Two of these hang under one end of a cart's bogie and hold the pins on which a four-wheel rocker tilts.

Heights are from the floor, widths from the bogie's middle line.
- Pin: 110 mm diameter, axis at height 360 on the middle line. Its flange, 162 mm across, is held to this part's outer face by eight M10 on a 134 mm circle.
- The bogie's base plate has its underside at 525. Its two side webs have inner faces at ±115 and lower edges at 423.
- The rocker's bush, 45 mm long, begins 7.5 mm from this part's inner face.
- Load per pin: 215 kN upward from the wheels, and up to half of that sideways when tyres scrub.
- Both pins of a rocker must line up after welding.
- 48 a year.

Because the bush sits beside the lug, the pin load acts off the lug's centre. That sets the thickness. With 50 mm the offset is 25 + 7.5 + 22.5 = 55 mm, and 215 kN gives 11.8 kN m. Just above the bore the plate is about 214 mm wide; bending and compression add up to about 150 MPa in S355. The side load adds twist and shear, which bring that to about 180 MPa.

At the bore's edge the pressure would reach about 300 MPa from the upward load alone, and about 330 MPa with the side load, if the pin's flange gave no help. S355 of this thickness yields at 335 MPa. That is the tightest point, and the reason for keeping all eight screws.

The top is 230 mm wide, to be welded between the webs and under the base. Below them the flanks taper at 18° to an 85 mm radius round the pin. Plate of this thickness is plasma cut. Bore and threads follow after welding, so that both lugs are bored in line.

The model, in CadQuery:

```python
"""Bogie lug, drawn lying flat: x is the width from the bogie's middle line, y the height above the floor, and the outer face is at z = 50."""

from math import cos, radians, sin, tan
import cadquery as cq

LEAD_IN = 1
LUG_T = 50
PIVOT_Z = 360
PIN_D = 110
PIN_PCD = 134
PIN_SCREWS = 8
LUG_R, LUG_FLANK = 85, 18
YOKE_Z = 525
BOGIE_Y = 115
BOGIE_Z = (423, 715)


def polar(radius, angle):
    return radius * cos(radians(angle)), radius * sin(radians(angle))


def pin_plate(shape, centre, thickness=LUG_T):
    """A plate with the bore and the tapped holes of a pivot pin."""
    return (
        shape.extrude(thickness)
        .faces(">Z")
        .workplane(origin=(*centre, thickness))
        .cskHole(PIN_D, PIN_D + 2 * LEAD_IN, 90)
        .polarArray(PIN_PCD / 2, 180 / PIN_SCREWS, 360, PIN_SCREWS)
        .hole(10)
    )


def lug_outline(half, shoulder_z):
    x, drop = polar(LUG_R, LUG_FLANK)
    shoulder_x = x + (shoulder_z - PIVOT_Z + drop) * tan(radians(LUG_FLANK))
    return (
        cq.Workplane("XY")
        .moveTo(-half, YOKE_Z)
        .lineTo(-half, shoulder_z)
        .lineTo(-shoulder_x, shoulder_z)
        .lineTo(-x, PIVOT_Z - drop)
        .threePointArc((0, PIVOT_Z - LUG_R), (x, PIVOT_Z - drop))
        .lineTo(shoulder_x, shoulder_z)
        .lineTo(half, shoulder_z)
        .lineTo(half, YOKE_Z)
        .close()
    )


def make_bogie_lug():
    return pin_plate(lug_outline(BOGIE_Y, BOGIE_Z[0]), (0, PIVOT_Z))


result = make_bogie_lug()
```
